Air at 0.5 MPa, up to 100 normal litres a minute, must be shared among three small valves inside a robot's box, and the exhaust of two of them gathered so that it can be piped away. From the inner face of the rear wall, the valves stand at 14, 29 and 44 mm; each is 10 mm wide and 44 mm long, with M2.5 screws 17 mm either side of the middle line, its supply port 10 mm to one side and its exhaust port 10 mm to the other, but the middle valve has no exhaust. Two G1/8 fittings come through the wall 20 mm apart and 11 mm above the base, a pressure switch's M5 fitting also needs supply air, and the base has M4 threads on the middle line at 21.5 and 57 mm; 150 a year are made.

Two long holes do the sharing: one for supply, one for exhaust, each 6 mm wide and drilled from the rear, where its own G1/8 thread closes it with a fitting. No plugs are needed. At 100 l/min and 6 bar absolute, the air moves at about 10 m/s in the supply hole.

Short 3 mm holes rise from the supply gallery to all three valves and the M5 port, and from the exhaust gallery to the outer two valves only. The middle valve's exhaust side stays solid.

The block is 64 x 40 x 22 mm. The valves overhang it by 2 mm at each end, but their screws stand 3 mm inside its edges. The M4 screws pass between the galleries with 4.7 mm of metal on each side. Their heads are sunk 5 mm, because one lies partly under the valves.

It is milled from 6061 bar, with the galleries drilled last, and anodised.

The model, in build123d:

```python
"""Manifold."""

import math
from collections import namedtuple
from build123d import *

ABSORBER_THREAD = (20, 1.5)
MANIFOLD = (64, 40, 22)
GALLERY_YS = (-10, 10)
GALLERY_D = 6
G_1_8 = (9.73, 0.907)
MANIFOLD_SCREWS, GAUGE_PORT = [(21.5, 0), (57, 0)], (56, GALLERY_YS[0])
VALVE_XS = (14, 29, 44)
VALVE_SCREW_Y = 17
PITCH = {2: 0.4, 2.5: 0.45, 3: 0.5, 4: 0.7, 5: 0.8, 6: 1, 8: 1.25, 10: 1.5, G_1_8[0]: G_1_8[1], ABSORBER_THREAD[0]: ABSORBER_THREAD[1]}
CLEARANCE = {2: 2.4, 2.5: 2.9, 3: 3.4, 4: 4.5, 5: 5.5, 6: 6.6, 8: 9}
COUNTERBORE = {4: 8, 5: 10, 6: 11, 8: 15}
UP = (0, 0, 1)
AFT = (-1, 0, 0)
Holes = namedtuple("Holes", "kind d depth out points through head")


def tapped(size, depth, out, points, through=False):
    return Holes("tap", size, depth, out, points, through, None)


def drilled(d, depth, out, points, through=True):
    return Holes("drill", d, depth, out, points, through, None)


def counterbored(size, depth, sunk, out, points):
    return Holes("drill", CLEARANCE[size], depth, out, points, True, (COUNTERBORE[size], sunk))


def pilot(holes):
    """Diameter and depth of the drill that makes these holes, or opens them for the tap or reamer."""
    if holes.kind == "tap":
        d = holes.d - PITCH[holes.d]
        return round(d, 2 if d < 3 else 1), holes.depth + 2 * PITCH[holes.d]
    if holes.kind == "ream":
        return round(holes.d - 0.2, 1), holes.depth + 1
    return holes.d, holes.depth


def turned(outline):
    """A solid of revolution about Z from (radius, z) corners."""
    with BuildPart() as solid:
        with BuildSketch(Plane.XZ):
            Polygon(*outline, align=None)
        revolve(axis=Axis.Z)
    return solid.part


def cut_holes(table):
    """Cuts a table of holes into the piece that is being built."""
    for holes in table:
        r = holes.d / 2
        wall = [(holes.head[0] / 2, 0), (holes.head[0] / 2, -holes.head[1]), (r, -holes.head[1])] if holes.head else [(r, 0)]
        wall.append((r, -holes.depth))
        d, depth = pilot(holes)
        if holes.through:
            wall.append((0, -holes.depth))
        else:
            wall += [(d / 2, -holes.depth), (d / 2, -depth)] if holes.kind != "drill" else []
            wall.append((0, -depth - d / 2 / math.tan(math.radians(59))))
        tool = turned([(0, 1), (wall[0][0], 1), *wall[1:]])
        with Locations(*[Plane(point, z_dir=holes.out) for point in holes.points]):
            add(tool, mode=Mode.SUBTRACT)


def level(points, z):
    return [(x, y, z) for x, y in points]


VALVE_SCREWS = [(x, side * VALVE_SCREW_Y) for x in VALVE_XS for side in (-1, 1)]
VALVE_PORTS = [*[(x, GALLERY_YS[0]) for x in VALVE_XS], *[(x, GALLERY_YS[1]) for x in VALVE_XS[::2]]]
MANIFOLD_GRIP = 17
GALLERY_MOUTHS = [(0, y, MANIFOLD[2] / 2) for y in GALLERY_YS]
MANIFOLD_HOLES = [
    counterbored(4, MANIFOLD[2], MANIFOLD[2] - MANIFOLD_GRIP, UP, level(MANIFOLD_SCREWS, MANIFOLD[2])),
    drilled(3, MANIFOLD[2] / 2 - 1, UP, level([*VALVE_PORTS, GAUGE_PORT], MANIFOLD[2]), False),
    tapped(2.5, 6, UP, level(VALVE_SCREWS, MANIFOLD[2])),
    tapped(5, 5.5, UP, level([GAUGE_PORT], MANIFOLD[2])),
    tapped(G_1_8[0], 7.5, AFT, GALLERY_MOUTHS),  # G1/8
    drilled(GALLERY_D, GAUGE_PORT[0] + 1, AFT, GALLERY_MOUTHS, False),
]

with BuildPart() as manifold:
    Box(*MANIFOLD, align=(Align.MIN, Align.CENTER, Align.MIN))
    cut_holes(MANIFOLD_HOLES)

result = manifold.part
```
